An airspeed probe has to be carried in clean air below a survey drone's wing, and its two pressures led up into the wing. The datum is a point on the chord plane, 68 mm behind the wing's nose; y runs aft. The lower skin there is 1 mm thick with its outer face at z −10.6, and has a rounded opening 13 mm long and 8 mm wide, centred at y −1.5.

The probe points ahead on an axis at z −42, with its tip at y −52. Its outer tube is 4 mm across and carries static pressure; an inner tube of 1.8 mm carries total pressure and reaches 5.5 mm further aft. Two hoses of 3 mm outside diameter come down to the opening. Flight is at 20 m/s, and a careless hand may push the probe sideways with 10 N. Sixty a year.

Two separate air passages that turn a corner inside a thin streamlined strut would be awkward to machine. Powder-printed PA12 makes them in one piece, and paint closes the surface.

The strut is 8 mm thick and about 20 mm long in the airstream. A 10 N push has a lever of 26 mm to the section below the root: 264 N mm / 125 mm³ = 2.1 MPa. At the probe's tip, 54 mm ahead of the strut's middle, it also twists the strut: 16 × 540 N mm / (π × 20 × 8²) = 2.1 MPa of shear. The printed sleeve round the probe, 6.6 mm outside and 4.2 mm inside, works hardest. Where it leaves the strut the lever is 44 mm: 440 N mm / 23.6 mm³ = 19 MPa, under half of PA12's strength of about 45 MPa. At the top it flares for glue area and follows the skin's curve. A 12 × 7 mm spigot passes through the opening and sets the mast's place to 0.5 mm. It doesn't set the direction: with that play its round ends let the mast turn 11.5° either way. So a 4 mm rod in the probe's bore is held square to the wing's nose until the glue has set.

The passages stand at y −4 and y 1, each 2.6 mm wide below a 3.2 mm seat for its hose. The probe's bore steps down from 4.2 to 3 and then 2 mm. The outer tube ends just ahead of the front passage, which takes the static pressure. The inner tube crosses it and is sealed in the 2 mm bore that leads to the rear passage.

CAD program (CadQuery, mm):

```python
"""Pitot mast. The front passage takes the static pressure from the probe's outer tube, the rear one the total pressure from its inner tube."""

import math
import cadquery as cq

BOND = 0.1
CHORD, THICK, CAMBER, SKIN, EDGE_LAND = 276, 0.12, 0.03, 1.0, 0.25
PITOT_Y = 68
PITOT_DROP = 42
PITOT_MAST = (20, 8)
PITOT_TUBE = (4, 52)
STATIC_Y, TOTAL_Y, MAST_SPIGOT, HOSE_D = -4, 1, (12, 7), 3  # the mast's two passages


def steps(a, b, count):
    return [a + (b - a) * k / count for k in range(count + 1)]


def height(y):
    """Lower face of a four-digit section."""
    t = y / CHORD
    half = 5 * THICK * (0.2969 * math.sqrt(t) - 0.126 * t - 0.3516 * t ** 2 + 0.2843 * t ** 3 - 0.1036 * t ** 4)
    return CHORD * (5 * CAMBER * t * (1 - t) * (1 - 0.45 * t) - half) - EDGE_LAND * t


def flank(offset):
    """Points (y, z) on the lower face of the section from the nose back, offset outward."""
    points = []
    for u in steps(0, 1, 16):
        y = CHORD * u * u
        normal = cq.Vector(height(y + 0.001) - height(y), -0.001).normalized() if u else cq.Vector(-1, 0)
        points.append((y + offset * u ** 8 + normal.x * offset, height(y) + normal.y * offset))
    return points


def lens(z, y0, y1, thick):
    """A level section of the mast."""
    points = [
        cq.Vector(thick / 2 * math.cos(a), (y0 + y1) / 2 + (y1 - y0) / 2 * math.sin(a), z)
        for a in steps(0, 2 * math.pi, 16)[:-1]
    ]
    return cq.Wire.assembleEdges([cq.Edge.makeSpline(points, periodic=True, parameters=list(range(17)))])


(chord, thick), top = PITOT_MAST, height(PITOT_Y)
passages = [(0, y) for y in (STATIC_Y, TOTAL_Y)]
head = cq.Workplane("XY", origin=(0, 0, top + 2))
probe = cq.Workplane("XZ", origin=(0, -20, -PITOT_DROP))

blade = cq.Solid.makeLoft(
    [
        lens(-PITOT_DROP - 5, -8, chord - 10, thick),
        lens(top - 6, -8, chord - 8, thick),
        lens(top + 2, -13, chord - 3, 2 * thick),
    ],
    True,
)
socket = cq.Workplane("XZ", origin=(0, -14, -PITOT_DROP)).circle((PITOT_TUBE[0] + 2.6) / 2).extrude(-11)
wing = (
    cq.Workplane("YZ", origin=(-20, -PITOT_Y, 0))
    .spline(flank(SKIN + BOND / 2), parameters=list(range(17)))
    .close()
    .extrude(40)
)
spigot = head.pushPoints([(0, (STATIC_Y + TOTAL_Y) / 2)]).slot2D(*MAST_SPIGOT, 90).extrude(-4)

result = (
    cq.Workplane(obj=blade)
    .union(socket)
    .cut(wing)
    .union(spigot)
    .copyWorkplane(head).pushPoints(passages).hole(HOSE_D + 2 * BOND, 10)
    .copyWorkplane(head).pushPoints(passages).hole(2.6, top + 3.5 + PITOT_DROP)
    .copyWorkplane(probe).pushPoints([(0, 0)]).hole(PITOT_TUBE[0] + 2 * BOND, 20 + STATIC_Y - 1.5)
    .copyWorkplane(probe).pushPoints([(0, 0)]).hole(3, 20 + STATIC_Y)
    .copyWorkplane(probe).pushPoints([(0, 0)]).hole(2, 20 + TOTAL_Y)
)
```
